A wheeled machine deck, a 12 mm steel plate of 1315 × 910 mm, needs a stiffening frame under its edge. This part is the frame's long side, one left and one right.

Measured from the middle of the plate's long edge, along it:
- End members close the frame at ±657.5 mm, flush with the plate's corners.
- Cross members meet it at -277.5 and -47.5 mm and bring down up to 1.5 kN each.
- It rests on a levelling foot at -602.5 mm and on castor pads, 110 mm long, at -477.5 and +597.5 mm.
- The foot's M16 stem stands 25 mm in from the plate's edge and rises up to 20 mm into the member from below. Its thread is in a steel pad, 50 mm long, 40 mm wide and 20 mm thick, welded under the member.
- Height under the plate: 60 mm at most.
- Indoor use, wet floor cleaning possible.
- 400 a year.

At worst the castor at -477.5 mm carries nothing, and the member is a beam on two supports 1200 mm apart. With 1.5 kN at each cross member the largest moment is about 710 N m. Square tube 50 × 50 × 3 in S235 has a section modulus of 7.9 cm³, so the stress is 90 MPa, well under the yield of 235. Tube also gives flat faces for welding plate, pads and cross members.

The ends are sawn at 45°, 1315 mm on the long side and 1215 mm on the short one. Mitred corners leave no open tube end to take in water once they are welded.

The stem needs an 18 mm hole through the lower wall only. I drill one at both ends, 602.5 mm from the middle. Turned round, the same piece then serves left and right, and the castor pad covers the hole that is not used.

CAD program (CadQuery, mm):

```python
"""Long rail."""

import cadquery as cq

DECK_FRONT = -580
DECK_REAR = 735
RAIL, RAIL_WALL, TUBE_CORNER = 50, 3, 5  # square tube under the deck's edge
FOOT_X = -525

DECK_MIDDLE = (DECK_FRONT + DECK_REAR) / 2
LONG_RAIL = DECK_REAR - DECK_FRONT - RAIL


def long_rail_holes():
    """Room for a foot's stem; at both ends, so that both rails are alike."""
    return (
        cq.Workplane("XY", origin=(0, 0, -RAIL / 2))
        .pushPoints([(end * (DECK_MIDDLE - FOOT_X), 0) for end in (-1, 1)])
        .circle(18 / 2)
        .extrude(RAIL_WALL)
    )


side = RAIL
wall = RAIL_WALL
length = LONG_RAIL
holes = long_rail_holes()

bore = (
    cq.Workplane("YZ")
    .rect(side - 2 * wall, side - 2 * wall)
    .extrude(length / 2 + side, both=True)
    .edges("|X")
    .fillet(TUBE_CORNER - wall)
)
mitre = (
    cq.Workplane("XY")
    .polyline([
        (-length / 2 - side, -side),
        (length / 2 + side, -side),
        (length / 2 - side, side),
        (-length / 2 + side, side),
    ])
    .close()
    .extrude(side, both=True)
)

result = (
    cq.Workplane("YZ")
    .rect(side, side)
    .extrude(length / 2 + side, both=True)
    .edges("|X")
    .fillet(TUBE_CORNER)
    .cut(bore)
    .intersect(mitre)
    .cut(holes)
)
```
